An air clamp's rod carries an arm with an 11/16 in bore and a 5/16-18 UNC screw, set at any angle, on its top 18 mm, while it slides 28.8 mm and turns 90°. From the floor on which it lands, with an air inlet 9.4 mm or more off the axis, a piston engages it with M25x1 from 1 to 7.5 mm, a downward shoulder at 15.6 mm and a 17.5 mm bore above that must not leak; a fixed 12 mm post reaches up to 43 mm inside it; three 5.953 mm balls at 11.3 mm, backed by a loose ring of 20 mm bore and 8.4 mm length, turn it with 4.1 N m; a 17.49 mm bushing guides it from 50 to 62.7 mm; a lip seal, pushed on over its top, wipes it from 64.3 to 68.5 mm, and its top is at 88.1 mm. The arm bends it with 20 N m, among coolant and chips, and 2,000 are made a year.

The ball seats must be hard and the shank smooth and rust-proof. 16MnCr5 allows both: the cage is case-hardened, and the shank is ground to 17.4 mm and chromed to 17.42. The rod is turned from bar.

A 12.4 mm cavity, 44 mm deep, clears the post. Where it hollows the shank, the arm's moment gives about 52 MPa. The shank has no flats, so the arm can sit at any angle.

The balls lie in 6 mm seats in a 19.7 mm cage. Each seat narrows to less than the ball where it meets the cavity, so no ball can fall in when the post is out. The cage is 8.6 mm long, which leaves the ring 0.2 mm of end play, and its top is the piston's shoulder. An O-ring groove above it seals the piston's bore.

A 17 mm heel, 1 mm high, lands first and keeps the air inlet open. The top is tapped 16 mm deep.

The part in FreeCAD (millimetres):

```python
"""Rod."""

from math import radians, tan

import FreeCAD as App
import Part
from FreeCAD import Vector

EDGE = 0.3  # broken edges
THREAD_CHAMFER = 0.7
DRILL_POINT = 140  # carbide drills
BODY_L = 72.3
CAP_H = 16.0
SEAM_CHAMFER = 0.15
ROD_D = 17.4
ROD_OUT = 18.3
ROD_TIP = 0.4  # eased for the seal's lips
SPIGOT_H = 10.5
RECESS_DEPTH = 8.0
CAP_L = CAP_H + SPIGOT_H
RECESS_Z = CAP_L - RECESS_DEPTH
STATIC_GROOVE_W = 2.1
STATIC_GROOVE_DEPTH = 1.15  # from the bore that it seals in
PISTON_SEAT_D = 17.5  # centres the piston on the rod
HEEL_D = 17.0
HEEL_H = 1.0  # keeps the release passage open
ROD_THREAD_D = 25.0  # M25x1
ROD_THREAD_L = 6.0
CAGE_D = 19.7
CAGE_L = 8.6
CAGE_ROOT = 0.5  # radius at the flange
BALL_SEAT_D = 6.0
BALL_SEAT_R = 6.7  # centre of the seat's round floor, whose lip keeps the ball out of the cavity
BALL_SEAT_MOUTH = 7.0
ROD_GROOVE_Z = 17.0
CAVITY_D = 12.4
CAVITY_DEPTH = 44.0
ARM_THREAD_D = 7.94  # 5/16-18 UNC, for the arm's screw
ARM_DRILL = 6.6
ARM_CSK = 8.6
ARM_THREAD_L = 16.0
ARM_DEPTH = 21.0
CAGE_Z = HEEL_H + ROD_THREAD_L
BALL_Z = CAGE_Z + CAGE_L / 2
SHOULDER_Z = CAGE_Z + CAGE_L
ROD_Z = RECESS_Z
ROD_L = CAP_H + BODY_L + ROD_OUT - ROD_Z
BALL_COUNT = 3


def point_length(d, angle=DRILL_POINT):
    """Length of a drill's point."""
    return d / 2 / tan(radians(angle / 2))


def turned(outline):
    """A turned shape about Z, from its corners as (diameter, z)."""
    points = [Vector(d / 2, 0, z) for d, z in outline]
    section = Part.Face(Part.makePolygon(points + points[:1]))
    return section.revolve(Vector(0, 0, 0), Vector(0, 0, 1), 360)


def groove(inner, outer, z, width):
    """The room of a square groove that starts at z."""
    return turned([(inner, z), (outer, z), (outer, z + width), (inner, z + width)])


def drilled(d, depth, angle=DRILL_POINT):
    """The room of a blind hole, from z = 0 along +Z."""
    return turned([(0, 0), (d, 0), (d, depth), (0, depth + point_length(d, angle))])


def tapped(d, length, drill, depth, countersink):
    """The room of a countersunk, blind tapped hole, from z = 0 along +Z."""
    return turned([(0, 0), (countersink, 0), (d, (countersink - d) / 2), (d, length),
                   (drill, length), (drill, depth), (0, depth + point_length(drill))])


def ball_seat():
    """The room of one seat, from the rod's axis along +Z."""
    lead = (BALL_SEAT_MOUTH - BALL_SEAT_D) / 2
    seat = turned([(0, BALL_SEAT_R), (BALL_SEAT_D, BALL_SEAT_R), (BALL_SEAT_D, CAGE_D / 2 - lead),
                   (BALL_SEAT_MOUTH + 2 * lead, CAGE_D / 2 + lead), (0, CAGE_D / 2 + lead)])
    floor = Part.makeSphere(BALL_SEAT_D / 2, Vector(0, 0, BALL_SEAT_R), Vector(0, 0, 1), -90, 0, 360)
    return seat.fuse(floor)


def circles(shape, d, z):
    """The circular edges of diameter d at height z."""
    return [e for e in shape.Edges if isinstance(e.Curve, Part.Circle)
            and abs(e.Curve.Radius - d / 2) < 1e-4 and abs(e.CenterOfMass.z - z) < 1e-4]


seat, flange_end = ball_seat(), ROD_THREAD_D - 2 * THREAD_CHAMFER
rod = turned([
    (0, 0), (HEEL_D, 0), (HEEL_D + HEEL_H, HEEL_H), (flange_end, HEEL_H), (ROD_THREAD_D, HEEL_H + THREAD_CHAMFER),
    (ROD_THREAD_D, CAGE_Z - THREAD_CHAMFER), (flange_end, CAGE_Z), (CAGE_D, CAGE_Z),
    (CAGE_D, SHOULDER_Z - SEAM_CHAMFER), (CAGE_D - 2 * SEAM_CHAMFER, SHOULDER_Z), (ROD_D, SHOULDER_Z),
    (ROD_D, ROD_L - ROD_TIP), (ROD_D - ROD_TIP, ROD_L), (0, ROD_L)])
rod = rod.makeFillet(CAGE_ROOT, circles(rod, CAGE_D, CAGE_Z))
rod = rod.cut(groove(PISTON_SEAT_D - 2 * STATIC_GROOVE_DEPTH, PISTON_SEAT_D, ROD_GROOVE_Z, STATIC_GROOVE_W))

# Cavity for the cam post, and the ball seats
rod = rod.cut(drilled(CAVITY_D, CAVITY_DEPTH))
rod = rod.makeChamfer(EDGE, circles(rod, CAVITY_D, 0))
for i in range(BALL_COUNT):
    turn = App.Rotation(Vector(0, 0, 1), i * 360 / BALL_COUNT) * App.Rotation(Vector(0, 1, 0), 90)
    rod = rod.cut(seat.transformed(App.Placement(Vector(0, 0, BALL_Z), turn).toMatrix()))

# Thread for the arm's screw
arm_hole = tapped(ARM_THREAD_D, ARM_THREAD_L, ARM_DRILL, ARM_DEPTH, ARM_CSK)
flip = App.Placement(Vector(0, 0, ROD_L), App.Rotation(Vector(1, 0, 0), 180))
rod = rod.cut(arm_hole.transformed(flip.toMatrix()))

result = rod
Part.show(result)
```
